- Finger nut that presses a clamp jaw onto an electrode holder's rod, without tools.
- Datum: the jaw's top face at z = 0, on the screw's axis.
- Screw: M3, fixed from turning. It stands 6 to 9.3 mm out of the jaw, depending on the rod.
- Jaw: flat, with a 3.4 mm hole. When it is stowed, a wall on it rises to z = 9.4, with its near side 8.4 mm from the axis.
- Fingers must reach the nut with the jaw stowed.
- A spring under the jaw pushes up with less than 10 N; the rest is finger force. Taken off often.
- Yearly need: 300.

The jaw's wall would keep fingers off a flat nut, so the grip is raised on a neck. The neck is 10 mm long, which brings the grip 0.6 mm above the wall's top. The grip is 12 mm across and 3.6 mm thick, with 0.5 mm chamfers, and its 6 mm radius passes the wall by 2.4 mm.

The neck is 6.7 mm across. Round the jaw's 3.4 mm hole that leaves a ring of 26 mm², ample for finger force.

The M3 thread is blind and 10 mm deep, so the longest screw end, 9.3 mm, never bottoms before the jaw is tight. The shortest still has 6 mm of thread, twice its diameter, which suits aluminium that is screwed on and off often. The drill goes 1 mm deeper and leaves 2.6 mm closed at the top. Everything lies on one axis, so the nut is turned from 6061-T6 bar and anodised.

CAD program (CadQuery, mm):

```python
"""Rod nut."""

import cadquery as cq

PITCH = {2: 0.4, 2.5: 0.45, 3: 0.5, 5: 0.8}
NUT_D, NUT_T, NUT_EDGE, NUT_NECK_D, NUT_NECK_L = 12, 3.6, 0.5, 6.7, 10


def tap(body, face, d, depth):
    """Blind threads, drilled two pitches deeper than they are tapped."""
    body = body.faces(face).workplane(origin=(0, 0, 0)).hole(d, depth)
    return (
        body.faces(face)
        .workplane(origin=(0, 0, 0))
        .hole(d - PITCH[d], depth + 2 * PITCH[d])
    )


neck = cq.Workplane("XY").circle(NUT_NECK_D / 2).extrude(NUT_NECK_L)

nut = (
    cq.Workplane("XY", origin=(0, 0, NUT_NECK_L))
    .circle(NUT_D / 2)
    .extrude(NUT_T)
    .edges("%CIRCLE")
    .chamfer(NUT_EDGE)
    .union(neck)
)

result = tap(nut, "<Z", 3, NUT_NECK_L)
```
